Cover the 120 V motor of a robot's chainsaw, so that nobody can touch live or turning parts and chips stay out. It is a 1,000 W motor and must keep its cooling air. One cover a year.

Datum: the motor's axis and the face of the plate it is mounted on; angles are from the saw bar's direction, anticlockwise when looking from the plate into the cover. The motor is 88 mm across and reaches 119 mm back from the plate, with its own fan at the far end. The fan draws air from the plate's end.

The plate has M4 threads at 59 mm radius, at 62°, 280° and 325°. Two M5 screw heads, 8.5 mm across and 5 mm high, stand on it beside the motor, 44 mm from the axis at 90° and 270°. Behind the motor its edge is an arc of 56 mm radius, and the cover's wall should stay inside that. An M16 cable gland enters at 185°, 66 mm from the plate; its nut, 19 mm across flats, is fitted from inside. Expect knocks and warm air.

A closed cup with some forty openings and a boss on its side would need a costly mould, and only one is wanted. Printed in PA12 powder it needs no tool, no draft and no supports, and the nylon is tough and insulates.

The cup is 104 mm across and 125 mm long with a 2.5 mm wall. That leaves 5.5 mm round the motor and 3.5 mm behind its shaft, but only 1 mm outside the two screw heads on the plate. Its outside radius of 52 mm stays within the plate's rear arc. The far edge is rounded at 14 mm, to shed knocks.

Air follows the fan: it enters through 20 slots round the plate's end and leaves through 16 in the far face. Each set has over 1,200 mm² of opening, and every slot is 3.5 mm wide, too narrow for a finger. But the saw's thin chips would slip through bare slots edgeways, and the fan would draw them in, so a nylon mesh with 1 mm holes is glued inside the wall, over the inlet. It is a strip 42 mm wide that starts 8 mm from the plate, clear of the two screw heads and of the gland's seat. Half of the mesh is open, so the inlet slots are 36 mm long: that leaves 20 × 3.5 × 36 / 2 = 1,260 mm² for the air, where slots of 18 mm would leave 630. The outlet needs no mesh, because the fan blows out there whenever the saw runs. Chips gather on the mesh, so it must be brushed clean between fights. Fine dust can still get in.

Three lugs, 5 mm thick, take the M4 screws. The gland's boss has a flat seat inside, because its nut would not sit on the curved wall.

CAD program (FreeCAD, mm):

```python
"""Motor cover."""

import math
import FreeCAD as App
import Part
from FreeCAD import Vector

M4_CLEAR = 4.5
SHELL = 2.5  # wall of the printed covers
GLAND_NUT = (16, 1.5, 19, 2.8)
GLAND_BOSS = 30
GLAND_SPOT = 24
GLAND_WALL = 3
MOTOR_COVER_D, MOTOR_COVER_L, MOTOR_COVER_R = 104, 125, 14
MOTOR_LUGS_R, MOTOR_LUGS, MOTOR_LUG_T = 59, (62, 280, 325), 5
MOTOR_GLAND_ANGLE, MOTOR_GLAND_Z, MOTOR_GLAND_R = 185, 66, 54
ORIGIN, UP, DOWN = Vector(0, 0, 0), Vector(0, 0, 1), Vector(0, 0, -1)


def polar(r, angle, z=0):
    return Vector(r * math.cos(math.radians(angle)), r * math.sin(math.radians(angle)), z)


def drill(shape, holes):
    """Takes flat-ended holes out of the shape."""
    return shape.cut([Part.makeCylinder(d / 2, deep + 1, point - way, way) for point, way, d, deep in holes])


def gland_seat(point, outward):
    """The hole for a gland, and the flat seat of its nut behind the wall."""
    inward = outward * -1
    return [(point, inward, GLAND_NUT[0] + 0.4, GLAND_WALL), (point + inward * (GLAND_WALL + 1), inward, GLAND_SPOT, 12)]


def round_ended(r, length, corner):
    """A cylinder down from z = 0, with its lower edge rounded."""
    body = Part.makeCylinder(r, length, ORIGIN, DOWN)
    return body.makeFillet(corner, [e for e in body.Edges if abs(e.CenterOfMass.z + length) < 0.01])


def lug(angle):
    """A round-ended lug, from inside the wall out past its screw."""
    r, inner = 11 / 2, MOTOR_LUGS_R - 10
    a, b = Vector(inner, -r, 0), Vector(MOTOR_LUGS_R, -r, 0)
    c, d = Vector(MOTOR_LUGS_R, r, 0), Vector(inner, r, 0)
    outline = Part.Wire([
        Part.LineSegment(a, b).toShape(),
        Part.Arc(b, Vector(MOTOR_LUGS_R + r, 0, 0), c).toShape(),
        Part.LineSegment(c, d).toShape(),
        Part.LineSegment(d, a).toShape(),
    ])
    return Part.Face(outline).extrude(DOWN * MOTOR_LUG_T).rotated(ORIGIN, UP, angle)


def slots(length, width, height, r, z, count):
    """Boxes centred on a circle of radius r at height z."""
    box = Part.makeBox(length, width, height, Vector(r - length / 2, -width / 2, z - height / 2))
    return [box.rotated(ORIGIN, UP, i * 360 / count) for i in range(count)]


MOTOR_GLAND = polar(MOTOR_GLAND_R, MOTOR_GLAND_ANGLE, -MOTOR_GLAND_Z)
gland_way = polar(1, MOTOR_GLAND_ANGLE)

cover = round_ended(MOTOR_COVER_D / 2, MOTOR_COVER_L, MOTOR_COVER_R)
boss = Part.makeCylinder(GLAND_BOSS / 2, 2 * GLAND_WALL, MOTOR_GLAND - gland_way * (2 * GLAND_WALL), gland_way)
cover = cover.multiFuse([lug(a) for a in MOTOR_LUGS] + [boss]).removeSplitter()

room = round_ended(MOTOR_COVER_D / 2 - SHELL, MOTOR_COVER_L - SHELL, MOTOR_COVER_R - SHELL)
cover = cover.cut(room)

cover = drill(cover, [(polar(MOTOR_LUGS_R, a), DOWN, M4_CLEAR, MOTOR_LUG_T) for a in MOTOR_LUGS])
cover = drill(cover, gland_seat(MOTOR_GLAND, gland_way))

# air comes in at the drive end, through a nylon mesh glued inside
cover = cover.cut(slots(10, 3.5, 36, MOTOR_COVER_D / 2, -29, 20))
# and leaves behind the fan
cover = cover.cut(slots(22, 3.5, 10, 25, -MOTOR_COVER_L, 16))

result = cover.removeSplitter()
Part.show(result)
```
